Background: a prosthetic thumb bends by motor and is swung aside by hand. This piece joins the two axes.

Datum: swing axis along X, toward the wrist; the bending axis crosses it along Y at Z 14.
- Swing: a bolt with a 3.95 mm shank. Its head bears on the piece at X -6.7.
- Bending: a steel hub ends at Y ±5.3. Through it passes a fixed hexagon shaft, 3.48 mm across flats and 3.95 mm across its rounded corners, ending at Y ±7.2 with a 0.3 mm chamfer and tapped M2. The thumb's drum, 9.5 mm in radius and 10 mm wide, turns round it.
- Two hardened rollers, 2.5 x 5 mm, centred at X 12.8 and reaching from Y 3.3 to 8.3 on each side, are pushed toward -X by a cam with 245 N. The cam's face is at X 13.8.
- A dog stops the swing against a flat at Z -3.8.
- A 5 x 5 mm magnet at X 8.2 ends at Y -9.5.
- Torque: 5 N m about Y, 3 N m about X.
- 200 a year.

Two crossing axes, 14 mm apart, have to stay square under 5 N m, at little mass. I mill the yoke from titanium Ti-6Al-4V, bought solution treated and aged.

The base is 7.6 mm thick round a 4 mm bore. Its top at Z 3.8 lies 10.2 mm from the bending axis, so the drum clears it by 0.7 mm.

The fork's cheeks are 13 mm wide and 2.94 mm thick. At their foot, 5 N m plus the thumb's push gives about 5750 / (2 x 83) = 35 MPa. The gap is 10.72 mm, so the fork slides over the hub with 0.06 mm a side; two countersunk M2 screws then draw the cheeks in. Wire-cut hexagons of 3.5 mm take the shaft, and it is they that call for titanium. Without its chamfer, only 7.2 - 0.3 - 5.36 = 1.54 mm of the shaft lies in each cheek, and its rounded corners leave √(1.975² - 1.74²) = 0.934 mm of each flat on either side of the middle. So the edges of the flats bear about 5000 / (2 x 2 x 1.54 x 0.934²) = 930 MPa. Aluminium 7075 would be about 5 g lighter, but it yields at about 500; the aged titanium yields at about 1000. Bare titanium galls on steel even in grease, so the yoke gets an anti-galling anodising (type 2), and it must run greased on its bolt.

One groove across the wrist end, 2.52 mm wide, beds both rollers and leaves them 0.45 mm proud. The magnet's pocket is 3.8 mm deep, so that 1.2 mm stands out. The corner between cheek and base is rounded by 3.2 mm.

CAD program (build123d, mm):

```python
"""Thumb yoke."""
# Titanium Ti-6Al-4V, solution treated and aged; hexagons wire-cut, then anti-galling anodising (type 2). It runs greased on its bolt.

from build123d import *

CUT = Mode.SUBTRACT
LEAD_IN, BOND_PLAY = 0.3, 0.02  # chamfer at the bore's mouth; play of the rollers in their groove
HUB_HALF = 5.3
SHAFT_AF = 3.5
FORK_HALF = 8.3
THUMB_X = 27
THUMB_OFFSET = 14
YOKE_FROM, YOKE_TO, YOKE_BACK, YOKE_TOP, YOKE_CHEEK_R = -6.7, 13.6, -3.8, 3.8, 6.5
YOKE_GAP = HUB_HALF + 0.06  # the fork slides over the hub, and its screws draw the cheeks in
PIVOT_D = 4
STACK_L = 3.8
ROLLER = (2.5, 5)
CAM_LIFT = 0.25
CAM_T = 2.6
MAGNET_X, MAGNET, MAGNET_POCKET = 8.2, (5, 5), 3.8  # the magnet stands proud of the yoke, toward a Hall switch in the hand that senses the swing
FLANGE_TO = 6.8
DEEP_CORNER_R = 3.2
CAM_X = FLANGE_TO + STACK_L


def block(x0, x1, y0, y1, z0, z1):
    return Solid.make_box(abs(x1 - x0), abs(y1 - y0), abs(z1 - z0), Plane((min(x0, x1), min(y0, y1), min(z0, z1))))


def rod(d, start, end):
    way = Vector(end) - Vector(start)
    return Solid.make_cylinder(d / 2, way.length, Plane(start, z_dir=way))


def countersink(d, at, inward):
    """The 90 degree seat of an ISO 10642 head for a screw of diameter d."""
    return Solid.make_cone(1.12 * d + 1, d / 2, 0.62 * d + 1, Plane(Vector(at) - Vector(inward), z_dir=inward))


def lead_in(d, at, inward):
    """The chamfer at the mouth of a bore."""
    return Solid.make_cone(d / 2 + LEAD_IN, d / 2 - LEAD_IN, 2 * LEAD_IN, Plane(at, z_dir=inward))


ROLLER_X = THUMB_X - CAM_X - CAM_T - ROLLER[0] / 2 + CAM_LIFT  # in the yoke

with BuildPart() as yoke:
    with BuildSketch(Plane.XZ) as profile:
        Polygon((YOKE_FROM, YOKE_BACK), (YOKE_TO, YOKE_BACK), (YOKE_TO, YOKE_TOP), (YOKE_CHEEK_R, YOKE_TOP), (YOKE_CHEEK_R, THUMB_OFFSET),
                (-YOKE_CHEEK_R, THUMB_OFFSET), (YOKE_FROM, YOKE_TOP), align=None)
        fillet(profile.vertices().sort_by_distance((YOKE_CHEEK_R, YOKE_TOP, 0))[0], DEEP_CORNER_R)
        with Locations((0, THUMB_OFFSET)):
            Circle(YOKE_CHEEK_R)
            RegularPolygon(SHAFT_AF / 2, 6, major_radius=False, mode=CUT)
    extrude(amount=FORK_HALF, both=True)
    add(block(2 * YOKE_FROM, YOKE_TO, -YOKE_GAP, YOKE_GAP, YOKE_TOP, 2 * THUMB_OFFSET), mode=CUT)
    for way in (1, -1):
        add(countersink(2, (0, way * FORK_HALF, THUMB_OFFSET), (0, -way, 0)), mode=CUT)
    add(rod(PIVOT_D, (YOKE_FROM, 0, 0), (YOKE_TO, 0, 0)), mode=CUT)
    add(lead_in(PIVOT_D, (YOKE_FROM, 0, 0), (1, 0, 0)), mode=CUT)
    bed = (ROLLER[0] + BOND_PLAY) / 2
    add(block(ROLLER_X - ROLLER[0] / 2, YOKE_TO, -FORK_HALF, FORK_HALF, -bed, bed), mode=CUT)
    add(rod(MAGNET[0] + 0.1, (MAGNET_X, -FORK_HALF, 0), (MAGNET_X, MAGNET_POCKET - FORK_HALF, 0)), mode=CUT)

result = yoke.part
```
